- Two per instrument, 8,000 a year.
- Each shuts a window in the drip pan of a thermal cycler, so that a 10 ml spill cannot run down to the electrics.
- Window: rectangular, 8.8 × 30.5 mm, through a plastic floor 2.5 mm thick.
- Below the floor: a steel sheet, 1.5 mm from its underside, once the pan is mounted. The plug goes in from below before that.
- Above the floor: latch hooks sweep past, so nothing should stand up from it.
- Load: only the liquid on top, and the push of fitting by hand.
- Wiped with isopropanol or 70% ethanol. It must stay in place for the life of the instrument without glue.

The plug must seal by its own squeeze and go in by hand, which calls for a soft material. It is injection moulded in TPE.

The body measures 9.3 x 31 mm, about 0.2 mm more than the window on every side, so it presses on the whole edge. A hollow from below leaves walls about 1.5 mm thick, which give way as the plug is pushed in; a solid block would resist somewhat more. The hollow eases the push only in part, as just 1 mm of its depth lies within the window and the closed top takes the squeeze over the other 1.5 mm. The closed top is also 1.5 mm thick and ends level with the pan's floor, out of the way of the hooks.

A flange 1.5 mm thick stands out 1.5 mm beyond the window's nominal edge. It sets how far the plug goes in. Once the pan is mounted, the flange fills the gap down to the steel sheet, so the plug cannot drop out and needs no glue.

The part in CadQuery (millimetres):

```python
"""Latch plug. Shuts a window in the drip pan against spills; its flange lies between the pan and the steel sheet, whose top is z = 0."""

import cadquery as cq

WALL = 2.5
DRAFT = 0.6
CHASSIS_TOP = 124
BRIDGE_T = 2
SINK_BASE = CHASSIS_TOP + BRIDGE_T
CHANNEL_X = 85
CHANNEL_Z = 130
LATCH_X = 93
LATCH_LENGTH = 30
LATCH_WINDOW = (LATCH_X - CHANNEL_X + 0.9, LATCH_LENGTH + 0.6)
CAP_GRIP = 0.4


def pad(size, height, r=0):
    """A block (width, length) that has its size at the bottom and narrows toward the top."""
    outline = cq.Sketch().rect(*size)
    if r:
        outline = outline.vertices().fillet(r).reset()
    return cq.Workplane("XY").placeSketch(outline).extrude(height, taper=DRAFT)


def grown(size, by):
    return tuple(s + 2 * by for s in size)


high = CHANNEL_Z - SINK_BASE
plug = (
    pad(grown(LATCH_WINDOW, 1.5), high - WALL, r=1)
    .union(pad(grown(LATCH_WINDOW, CAP_GRIP / 2), high))
    .cut(pad(grown(LATCH_WINDOW, -1.3), high - 1.5, r=0.5))
)

result = plug
```
